Design the piece that joins a prosthetic hand to its quick-release wrist plug and closes the gap to the forearm.

Datum: the hand's flat rear face is z = 0, with z toward the forearm along the wrist's axis.
- The hand has a central 10 mm bore, 4 mm deep, and four 3.3 mm clearance holes at (±8.8, ±3.2). M3 screws come through them from the hand's side.
- The plug has a 36 mm pilot, which must seat at z = 3, and M3 threads on the same pattern.
- A cable sleeve, 6.8 mm across, runs through the centre.
- The hand's covers surround this part up to z = 4, with an opening of 44.5 mm.
- The forearm's end face, 50 mm across, lies at z = 8 and turns against the hand; don't touch it. Four tabs on the forearm's outside turn with it and reach forward to z = 4.6, 25 mm from the axis; don't touch them either.
- Loads: 157 N pull, parallel to the axis but up to 43 mm off it when a hooked finger carries it, and 1.5 N m of twist.
- 150 a year.

Every interface but the screws is round and on one axis, so this is a turned part. 6061-T6 is strong enough: the twist puts only about 40 N on each screw (1.5 N m / 4 / 9.4 mm). The pull tips the plug about the far side of its pilot's rim, 18 mm from the axis, and so draws hardest on the two screws on the hooked finger's side, 26.8 mm from there: with 180 N each if they carry it alone (157 N × (43 + 18) mm / 2 / 26.8 mm); an M3 screw bears over 1000 N.

A 9.96 mm spigot, 2 mm long, centres it in the hand. On the other side a 36.05 mm recess takes the plug's pilot. Between them is a 3 mm web, which puts the plug's seat at z = 3. The four screws pass through the web into the plug, so they clamp it and it needs no thread of its own. A 7 mm bore passes the cable sleeve.

Outside, a 44 mm neck clears the covers by 0.25 mm all round. Behind them it steps out to a 49 mm ring that hides the joint and ends at z = 7.6, leaving 0.4 mm to the turning forearm and 0.5 mm to its tabs. The holes are drilled in a jig.

The model, in CadQuery:

```python
"""Wrist plate. Its z = 0 is the forearm's end face; the hand's rear face, the brief's z = 0, lies at HEEL_BACK."""

import cadquery as cq

HEEL_BACK = -8
WRIST_SCREWS = tuple((y, z) for y in (-8.8, 8.8) for z in (-3.2, 3.2))
PILOT_D, PLUG_SEAT = 10, -5
NECK_D = 44
RING_D = 49
PLUG_PILOT_D = 36

WRIST_PLATE_PROFILE = [(3.5, HEEL_BACK - 2), (PILOT_D / 2 - 0.32, HEEL_BACK - 2), (PILOT_D / 2 - 0.02, HEEL_BACK - 1.7), (PILOT_D / 2 - 0.02, HEEL_BACK), (NECK_D / 2 - 0.5, HEEL_BACK), (NECK_D / 2, HEEL_BACK + 0.5),
                       (NECK_D / 2, -2.4), (RING_D / 2 - 0.4, -2.4), (RING_D / 2, -2), (RING_D / 2, -0.8), (RING_D / 2 - 0.4, -0.4), (PLUG_PILOT_D / 2 + 0.35, -0.4),
                       (PLUG_PILOT_D / 2 + 0.025, -0.725), (PLUG_PILOT_D / 2 + 0.025, PLUG_SEAT), (3.5, PLUG_SEAT)]

plate = (
    cq.Workplane("XZ")
    .polyline(WRIST_PLATE_PROFILE)
    .close()
    .revolve(360, (0, 0), (0, 1))
    .copyWorkplane(cq.Workplane("XY", origin=(0, 0, PLUG_SEAT)))
    .pushPoints(WRIST_SCREWS)
    .hole(3.3, PLUG_SEAT - HEEL_BACK)
)

result = plate
```
